Where a robot's Ø95 arm tube meets the shoulder casting, screw heads show. Two equal half-collars shall hide them; each arm needs both, so 800 halves a year.

Heights count from the casting's round end face, which is Ø136.
- Eight M5 cap screws stand on the tube at 11 mm, with heads 5 mm high.
- Four hexagonal spacers with M3 threads also stand on the tube, at 8 mm, and end 62.5 mm from its axis. Each half gets two, 5° inside its parting ends.

The collar carries no load but gets knocked. It should lead the eye from casting to tube, and come off with the tube in place. White, indoors.

The joint can only be covered from the sides, so each half closes round the tube and is held by its two spacers. It is a 2.5 mm PC-ABS moulding.

At the casting the outside is Ø136, flush with its face. It stays nearly straight for 13 mm, which clears the screw heads, then slopes to Ø108 at 32 mm and turns in to the tube. The lip leaves 0.2 to 0.3 mm there, so it neither rattles nor scratches the anodising.

Behind each screw a pad fills the space between the spacer's end and the skin. A countersunk M3 then clamps solid plastic and doesn't dent the thin wall. The countersinks are drilled after moulding, because they lie across the direction in which the mould opens. The parting faces are set back slightly, so both halves seat on their spacers before they touch.

The model, in build123d:

```python
"""Shoulder collar half."""

import math
from dataclasses import dataclass
from functools import cache
from build123d import *

CLEAR = {2: 2.4, 3: 3.5, 4: 4.5, 5: 5.5, 6: 6.6, 8: 9}
COUNTERSINK = {3: 7, 4: 9.2, 6: 13.7}


@dataclass(frozen=True)
class Collar:
    radius: float
    crease: float
    height: float
    spacer: float
    deck: float  # the casting's thickness behind its end face; not used here


SHOULDER_COLLAR = Collar(68, crease=13, height=32, spacer=15, deck=14)
COLLAR_WALL = 2.5
COLLAR_TOP = 54
COLLAR_SCREWS = (5, 175)
COLLAR_SCREW_AT = 8
COLLAR_PAD = 5.2
TUBE = 95


def polar(radius, angle):
    return radius * math.cos(math.radians(angle)), radius * math.sin(math.radians(angle))


def radial(angle, radius, z):
    """The plane that looks outward from the z axis."""
    return Plane((*polar(radius, angle), z), x_dir=(0, 0, 1), z_dir=(*polar(1, angle), 0))


def chamfered(corners):
    """(diameter, z) points of a closed section; a third number chamfers that corner."""
    points = []
    for k, (d, z, *size) in enumerate(corners):
        for other in (corners[k - 1], corners[(k + 1) % len(corners)]) if size else ():
            share = size[0] / math.hypot((other[0] - d) / 2, other[1] - z)
            points.append((d + (other[0] - d) * share, z + (other[1] - z) * share))
        if not size:
            points.append((d, z))
    return points


def half_section(corners):
    with BuildSketch(Plane.XZ) as sketch:
        Polygon(*[(d / 2, z) for d, z in chamfered(corners)], align=None)
    return sketch.sketch


def countersink(plane, hole, mouth, depth, pocket=None):
    """A screw hole with a 90 degree seat that begins in the plane, and room for the head above it."""
    revolve(plane * half_section([*(pocket or [(0, 3), (mouth, 3)]), (mouth, 0), (hole, (hole - mouth) / 2), (hole, -depth), (0, -depth)]), Axis(plane.origin, plane.z_dir), mode=Mode.SUBTRACT)


def collar_outside(c):
    return [(2 * c.radius, 0), (2 * c.radius - 1, c.crease), (2 * COLLAR_TOP, c.height), (TUBE + 0.6, c.height)]


def collar_inside(c):
    return [(TUBE + 0.4, c.height - COLLAR_WALL), (2 * COLLAR_TOP - COLLAR_WALL, c.height - COLLAR_WALL), (2 * (c.radius - COLLAR_WALL) - 1, c.crease - 1), (2 * (c.radius - COLLAR_WALL), 0)]


@cache
def collar_moulding(c):
    with BuildPart() as pads:
        for angle in COLLAR_SCREWS:
            with BuildSketch():
                with Locations(Rot(0, 0, angle) * Pos(TUBE / 2 + c.spacer + 5.1, 0)):
                    Rectangle(10, 8)
            extrude(amount=c.height, taper=-0.6)
        revolve(half_section([(0, 0), *[(d - 2, z * 0.95) for d, z in collar_outside(c)], (0, c.height * 0.95)]), Axis.Z, mode=Mode.INTERSECT)
    with BuildPart() as half:
        revolve(half_section(collar_outside(c) + collar_inside(c)), Axis.Z, 180)
        split(bisect_by=Plane.XZ.offset(-0.05).rotated((-0.6, 0, 0)), keep=Keep.BOTTOM)
        add(pads.part)
    return half.part


def collar_seats(c):
    return [radial(angle, TUBE / 2 + c.spacer + COLLAR_PAD, COLLAR_SCREW_AT) for angle in COLLAR_SCREWS]


c = SHOULDER_COLLAR

with BuildPart() as half:
    add(collar_moulding(c))
    for seat in collar_seats(c):
        countersink(seat, CLEAR[3], COUNTERSINK[3], COLLAR_PAD + 1)

result = half.part
```
